Connects a joint drive's output to the next link of a robot arm. Datum: the driving link's face, which stands still while this part turns; distances run outward along the axis.

The drive offers a nose of 70 mm diameter ending at 17, with eleven M6 screws and one 6 mm dowel evenly on a 42 circle. The nose does the centring, so the dowel must only set the angle. A 24 mm cable plug sits in the middle.

The next link is a ring with a 100 H7 bore. It covers 1 to 15 and rests at 15 with a lip of 92 mm inside diameter. Sixteen radial M4 screws at 9.5 hold it; a 6 mm pin at 5.5 keys it. Beyond 15, stay within 90 diameter and 25 out.

Torque is 197 N m repeated and 300 in a stop. The M4 threads are used again at each repair. 900 a year.

Round inside and out with close fits, so it is turned in two chuckings, then slotted, drilled and tapped. I take 7075-T6 for the M4 threads, which are worked again at every repair.

A 70 mm pocket, 16 deep, caps the nose. The outside is 99.96 mm for the link's H7 bore, which leaves a wall of 15 mm: enough for 9 mm of M4 thread that doesn't break through. In a stop each radial screw sees 300 / (0.05 × 16) = 375 N.

The web over the nose is 5 mm thick and 80 mm across, so it passes the link's lip. It has eleven 6.6 mm holes and, for the dowel, a slot 6.03 wide and 1 mm longer along the radius. The dowel sets the angle and can't fight the pocket. A 24.5 mm hole clears the plug. The inner end stays 1 mm off the standing face.

The model, in CadQuery:

```python
"""Large output flange."""

import cadquery as cq

PIN_TIGHT = 0.02
DOWEL_FLOAT = 1
FLANGE_Z = 1
PLAY = 0.03
SPIGOT_PLAY = 0.04

spigot, rim, nose, socket = 100, 80, 70, 24
z_band, z_flange, z_nose = 15, 22, 17
radial, radial_n, radial_l, z_radial = 4, 16, 12, 9.5
key, z_key = 6, 5.5
out, out_pcd, out_n = 6, 42, 12
CLEAR = {6: 6.6}
PITCH = {4: 0.7}


def tapped(d, depth):
    """A blind thread inward from the spigot, drilled three pitches deeper."""
    core, floor = round(d - PITCH[d] + 0.01, 1), depth + 3 * PITCH[d]
    return (
        cq.Workplane("XZ", origin=(spigot / 2, 0, z_radial))
        .polyline([
            (0, 0),
            (0, d / 2),
            (-depth, d / 2),
            (-depth, core / 2),
            (-floor, core / 2),
            (-floor - 0.3 * core, 0),
        ])
        .close()
        .revolve(360, (0, 0, 0), (1, 0, 0))
    )


# Radius and z of the half section, with its chamfers
r_socket, r_nose, r_rim = (socket + 0.5) / 2, nose / 2, rim / 2
r_spigot = (spigot - SPIGOT_PLAY) / 2
flange = (
    cq.Workplane("XZ")
    .polyline([
        (r_socket + 0.3, z_flange),
        (r_socket, z_flange - 0.3),
        (r_socket, z_nose + 0.3),
        (r_socket + 0.3, z_nose),
        (r_nose, z_nose),
        (r_nose, FLANGE_Z + 0.5),
        (r_nose + 0.5, FLANGE_Z),
        (r_spigot - 0.3, FLANGE_Z),
        (r_spigot, FLANGE_Z + 0.3),
        (r_spigot, z_band - 0.7),
        (r_spigot - 0.7, z_band),
        (r_rim, z_band),
        (r_rim, z_flange - 0.5),
        (r_rim - 0.5, z_flange),
    ])
    .close()
    .revolve(360, (0, 0, 0), (0, 1, 0))
)

# Through the flange's web: the dowel's slot and the screws' holes.
# The slot holds a dowel across and lets it float along x, so that the dowel
# only clocks what a pilot or another dowel has centred.
web = z_flange - z_nose
top = cq.Workplane("XY", origin=(0, 0, z_flange))
dowel_slot = (
    top.center(out_pcd / 2, 0)
    .slot2D(out + PLAY + DOWEL_FLOAT, out + PLAY)
    .extrude(-web)
)
screws = (
    cq.Workplane("XY", origin=(0, 0, z_flange))
    .polarArray(out_pcd / 2, 360 / out_n, 360 / out_n, out_n - 1, fill=False)
    .circle(CLEAR[out] / 2)
    .extrude(-web)
)
flange = flange.cut(dowel_slot).cut(screws)

# The radial screws of the joint
thread = tapped(radial, radial_l - 3)
for k in range(radial_n):
    flange = flange.cut(thread.rotate((0, 0, 0), (0, 0, 1), (k + 0.5) * 360 / radial_n))

# The pin that clocks a link on the flange
key_hole = (
    cq.Workplane("YZ", origin=(spigot / 2, 0, z_key))
    .circle((key - PIN_TIGHT) / 2)
    .extrude(-((spigot - nose) / 2 + 1))
)

result = flange.cut(key_hole)
```
